- Job: clamp a drink tap to a glass jar from the inside.
- Datum: the inner washer's face, on the shank's axis.
- Shank: 16 x 1.5 outer thread, 0.7 mm deep. It stands 10.5 mm proud of the datum.
- Washer: soft rubber, 29 mm in diameter and 16 mm inside. It must be pressed evenly, by about 1 mm.
- Fitted and tightened by the fingers of one hand, reaching in through a 95 mm mouth. No tool fits.
- Always under cold, acidic drink, at up to 40 °C; food contact.
- Number needed: 100,000 a year.

The nut lives in the drink and is turned by wet fingers, so it should be plastic, free of corrosion and easy to grip. Polypropylene suits food contact and acids.

A 2.5 mm flange, 29 mm in diameter, covers the whole washer. Above it stands a 21 mm hub with six ribs, 2.3 mm thick and 27.5 mm across, for the fingers to push on. The height of 9 mm gives more than five turns of thread and stays within the shank's 10.5 mm. A lead-in at the flange helps to find the thread by feel.

It is moulded on a plain, drafted core pin. Stripping the thread off a core would stretch the bore by 0.7 / 7.45 = 9.4%, more than polypropylene takes without damage. Our moulding shop has no unscrewing core, so the thread is cut afterwards.

The part in FreeCAD (millimetres):

```python
"""Nut."""

from math import atan2, degrees, radians, sqrt, tan

import FreeCAD as App
import Part
from FreeCAD import Vector

SHANK_D = 16
PITCH, THREAD_DEPTH, THREAD_CREST, THREAD_PLAY = 1.5, 0.7, 0.3, 0.15  # a 60 degree form for moulding, shallower than ISO metric
DRAFT = tan(radians(0.6))
WASHER_D = 29
NUT_H, NUT_HUB, NUT_FLANGE, NUT_RIBS, NUT_RIB = 9, 21, 2.5, 6, 2.3
NUT_DRAFT = tan(radians(1))

O, Z = Vector(0, 0, 0), Vector(0, 0, 1)


def thread(d, start, turns, play=0):
    """Half turns of a right-hand thread about z, from +y at the height start; with play, the groove that it runs in."""
    root, crest, top = d / 2 - THREAD_DEPTH - 0.1, d / 2 + play, (THREAD_CREST + play) / 2
    foot = top + (crest - root) * tan(radians(30))
    points = [(root, -foot), (crest, -top), (crest - 2 * top * DRAFT, top), (root, foot), (root, -foot)]
    profile = Part.makePolygon([Vector(x, 0, z) for x, z in points])
    helix = Part.Wire(Part.makeHelix(PITCH, PITCH / 2, d / 2))
    half = helix.makePipeShell([profile], True, True)
    return [
        half.rotated(O, Z, 90 + 180 * k).translated(Vector(0, 0, start + k * PITCH / 2))
        for k in range(round(2 * turns))
    ]


def thread_bore(d):
    return d / 2 - THREAD_DEPTH + THREAD_PLAY


def slant(x, y, dx, dy):
    """The line up the hub's wall from (x, y), leaning by the draft in the direction (dx, dy)."""
    lean = NUT_H * NUT_DRAFT
    return Part.makeLine(Vector(x, y, 0), Vector(x + dx * lean, y + dy * lean, NUT_H))


def end_face(walls, z):
    """The flat face that closes the walls, given in order around the hub, at the height z."""
    edges = [e for w in walls for e in w.Edges if all(abs(v.Z - z) < 1e-6 for v in e.Vertexes)]
    return Part.Face(Part.Wire(edges))


threaded = True

bore, groove = thread_bore(SHANK_D), thread(SHANK_D, -PITCH, NUT_H / PITCH + 2, THREAD_PLAY)

# hub with finger ribs, joined by fillets of radius 1
hub_r, side, fillet_r = NUT_HUB / 2, NUT_RIB / 2, 1
tip = (WASHER_D - 1.5) / 2 - side  # centre of the rib's round end
root = sqrt((hub_r + fillet_r) ** 2 - (side + fillet_r) ** 2)  # where the fillet meets the rib
scale = hub_r / (hub_r + fillet_r)
hub_x, hub_y = root * scale, (side + fillet_r) * scale  # where the fillet meets the hub
hub_angle = degrees(atan2(hub_y, hub_x))

hub_line = slant(hub_x, hub_y, -hub_x / hub_r, -hub_y / hub_r)
rib_walls = [
    slant(root, -side, 0, 1).revolve(Vector(root, -side - fillet_r, 0), Z, 90 - hub_angle),
    slant(root, -side, 0, 1).extrude(Vector(tip - root, 0, 0)),
    slant(tip, -side, 0, 1).revolve(Vector(tip, 0, 0), Z, 180),
    slant(root, side, 0, -1).extrude(Vector(tip - root, 0, 0)),
    hub_line.revolve(Vector(root, side + fillet_r, 0), Z, 90 - hub_angle),
    hub_line.revolve(O, Z, 360 / NUT_RIBS - 2 * hub_angle),
]
walls = [w.rotated(O, Z, k * 360 / NUT_RIBS) for k in range(NUT_RIBS) for w in rib_walls]
hub = Part.Solid(Part.Shell(walls + [end_face(walls, 0), end_face(walls, NUT_H)]))

flange = Part.makeCone(WASHER_D / 2, WASHER_D / 2 - NUT_FLANGE * NUT_DRAFT, NUT_FLANGE)
nut = flange.fuse(hub).removeSplitter()
foot = [
    e for e in nut.Edges if abs(e.CenterOfMass.z - NUT_FLANGE) < 0.1 and e.Length < WASHER_D
]  # foot of the hub, not the flange's rim
nut = nut.makeFillet(0.6, foot)
nut = nut.cut(Part.makeCone(bore + NUT_H * DRAFT, bore, NUT_H))
nut = nut.cut(Part.makeCone(bore + THREAD_DEPTH + 0.1, 0, bore + THREAD_DEPTH + 0.1))  # lead-in
if threaded:  # cut after moulding, for want of an unscrewing core
    nut = nut.cut(groove)

result = nut
Part.show(result)
```
